In a small air gripper this piece carries the thrust of a 15 mm long piston to a 4 × 10 mm cross pin, 21 mm ahead of the piston's front face, pushing with 220 N and pulling with 165 N. It slides 6 mm through an 8.5 mm thick wall with a 9.975 mm hard-coated hole, chamfered 0.3 mm at both ends, and a U-cup seal in the middle; the wall begins 7 mm ahead of the piston face at one end of the stroke and 1 mm ahead at the other. Around the cross pin, two finger arms leave a gap of 4.3 mm, the piston must come off for seal changes, and 2,000 are made a year for dry indoor use.

The rod is its own bearing, so I turn it from 303 stainless and grind the seal track to 9.95 mm, which leaves 0.025 mm in the coated hole. It stays round up to 15.2 mm from the shoulder, as far as the wall's front land reaches when the piston is back. Beyond that, two milled flats leave a 3.9 mm tongue, 0.2 mm clear of each arm. The cross pin presses into a 3.97 mm hole with a lead-in on one side.

For a joint that comes apart, the rear end is an M5 stud. The pull of 165 N on 14.2 mm² is 12 MPa. Threads centre badly, so a 5.96 mm pilot, 1.7 mm long, locates the piston and the shoulder in front of it takes the push. A 1 mm taper at the shoulder leads the rod through its seal, stud first.

The part in build123d (millimetres):

```python
"""Piston rod."""

from build123d import *

M5 = (5, 0.8)
EDGE = 0.3  # chamfer on turned edges
THICK = 26
PIN_D = 4  # hardened dowels, ground to m6
ROD_HOLE = 10  # hard anodised and greased, it guides the rod on a land each side of the seal
ROD_D = ROD_HOLE - 0.05  # running fit, half of which the hard coat takes
ROD_PIN_Z = 21
TONGUE_T, TONGUE_CHAMFER = 3.9, 1
ROD_TOP = ROD_PIN_Z + 5.5
TONGUE_ROOT = ROD_PIN_Z - 5.8
LEAD_L, LEAD_R = 1, 0.4  # lead-in for the rod seal
PILOT_HOLE, PILOT_L = 6, 1.7  # the pilot centres the piston, the thread only draws it on
PILOT_D = PILOT_HOLE - 0.04  # slip fit
STUD_L, STUD_CHAMFER = 11.2, 0.6
DRIVE_PIN_HOLE = PIN_D - 0.03
ON_END = (Align.CENTER, Align.CENTER, Align.MIN)
FRONT = Plane.XZ.offset(THICK / 2)


def on(face, points):
    """Places on a face, at points given in the piece's coordinates, with z out of the face."""
    return [Location(Plane(point, face.x_dir, face.z_dir)) for point in points]


def half_section(points):
    """A closed outline of (radius, z) points, to revolve about z."""
    with BuildSketch(Plane.XZ, mode=Mode.PRIVATE) as section:
        with BuildLine():
            Polyline(points, close=True)
        make_face()
    return section.sketch


r, pilot, stud = ROD_D / 2, PILOT_D / 2, M5[0] / 2
with BuildPart() as rod:
    revolve(half_section([
        (0, -STUD_L), (stud - STUD_CHAMFER, -STUD_L), (stud, STUD_CHAMFER - STUD_L),
        (stud, stud - pilot - PILOT_L), (pilot, -PILOT_L), (pilot, 0),
        (r - LEAD_R, 0), (r, LEAD_L), (r, ROD_TOP - TONGUE_CHAMFER), (r - TONGUE_CHAMFER, ROD_TOP), (0, ROD_TOP)]), Axis.Z)

    # Two flats leave the tongue
    with Locations([(0, side * (TONGUE_T + ROD_D) / 2, TONGUE_ROOT) for side in (1, -1)]):
        Box(2 * ROD_D, ROD_D, ROD_TOP, align=ON_END, mode=Mode.SUBTRACT)

    # Seat of the drive pin, with a lead-in on the side it is pressed from
    with Locations(on(FRONT, [(0, -TONGUE_T / 2, ROD_PIN_Z)])):
        CounterSinkHole(DRIVE_PIN_HOLE / 2, DRIVE_PIN_HOLE / 2 + EDGE, ROD_D, 90)

result = rod.part
```
